- Forms the visible rear corner of a tower's upper half, between side door and rear wall, and holds the wall.
- Datum: the tower's rear face (x 0), centreline (y), floor (z).
- The side skin's outer face is at y 400. The door's edge is at x 32 and needs a 2 mm seam.
- The wall lies on the outside of the rear face and reaches y 382. M5 screws, 10 long, hold it at y 365, z 983.75, 1,313.75 and 1,643.75, and are driven from behind the vehicle only. The wall is 3 thick.
- A 40 x 40 frame post stands inside, x 10 to 50, y 358.5 to 398.5, and carries the piece.
- The roof sheet's underside is at z 1,748.5; the lower corner piece ends at z 877.
- Indoor use, wiped with disinfectant. Needed for both sides, 100 a year in all.

One bend in 1.5 mm DC01 sheet gives the corner. The side leg is 30 wide, to leave the door its seam, and lies flat on the post, where it is welded. The rear leg is 55 wide and runs 37 mm behind the wall's edge, so no gap shows.

The inside bend radius is 12.5, which gives a soft corner and clears the post's own rounded edge.

Nobody can hold a nut behind the wall, so three 6.4 mm holes take M5 clinch nuts. Between leg and post there are 8.5 mm; a 10 mm screw through the 3 mm wall ends 3 mm short of the post.

The length of 869.5 fills the height from the roof down to a 2 mm seam. The holes are symmetrical about the middle, so the same piece turned end for end fits the other side.

The model, in build123d:

```python
"""Upper trim, drawn for the side where y is negative. x and y start from the brief's datum; z = 0 is the piece's middle, 1313.75 above the floor."""

from build123d import *

HALF = 400  # half the tower's width
TOP = 1750
SKIN = 1.5
SEAM = 2  # round the doors
TRIM_R = 12.5
TRIM_IN = 345  # inner edge of the rear corner trims
DOOR_REAR = 32
LOWER_DOOR = (315, 877)
WALL_SCREW_Y = 365
UPPER_TRIM = (LOWER_DOOR[1] + SEAM, TOP - SKIN)
UPPER_TRIM_HOLES = (-330, 0, 330)
CLINCH = {4: (5.4, 7.9), 5: (6.4, 8.7), 6: (8.7, 11)}  # shank and body
UP = (Align.CENTER, Align.CENTER, Align.MIN)


def outline(plane, corners):
    """A polygon; a corner (u, v, r) is rounded."""
    with BuildSketch() as sketch:
        Polygon(*[c[:2] for c in corners], align=None)
        for u, v, radius in (c for c in corners if len(c) > 2):
            fillet(sketch.vertices().sort_by_distance((u, v, 0))[0], radius)
    return plane * sketch.sketch


def slab(plane, corners, thickness, mode=Mode.ADD):
    extrude(outline(plane, corners), amount=thickness, dir=plane.z_dir, mode=mode)


def holes(plane, points, diameter, depth):
    with Locations(*[plane.location * Pos(*p) for p in points]):
        Cylinder(diameter / 2, depth, align=UP, mode=Mode.SUBTRACT)


def bent_section(path, thickness, radius):
    """Corners of a sheet's section: path is its outer face, and turns left at each bend."""
    points = [Vector(*p) for p in path]
    lefts = [(b - a).normalized().rotate(Axis.Z, 90) for a, b in zip(points, points[1:])]
    mitres = [lefts[0], *((a + b) / (1 + a.dot(b)) for a, b in zip(lefts, lefts[1:])), lefts[-1]]
    inner = [p + m * thickness for p, m in zip(points, mitres)]

    def run(line, r):
        return [(p.X, p.Y, r) if 0 < k < len(line) - 1 else (p.X, p.Y) for k, p in enumerate(line)]

    return run(points, radius + thickness) + run(inner[::-1], radius)


span = UPPER_TRIM
screws = UPPER_TRIM_HOLES

length = span[1] - span[0]
with BuildPart() as part:
    slab(Plane.XY.offset(-length / 2), bent_section([(0, -TRIM_IN), (0, -HALF), (DOOR_REAR - SEAM, -HALF)], SKIN, TRIM_R), length)
    holes(Plane.YZ, [(-WALL_SCREW_Y, z) for z in screws], CLINCH[5][0], SKIN)

result = part.part
```
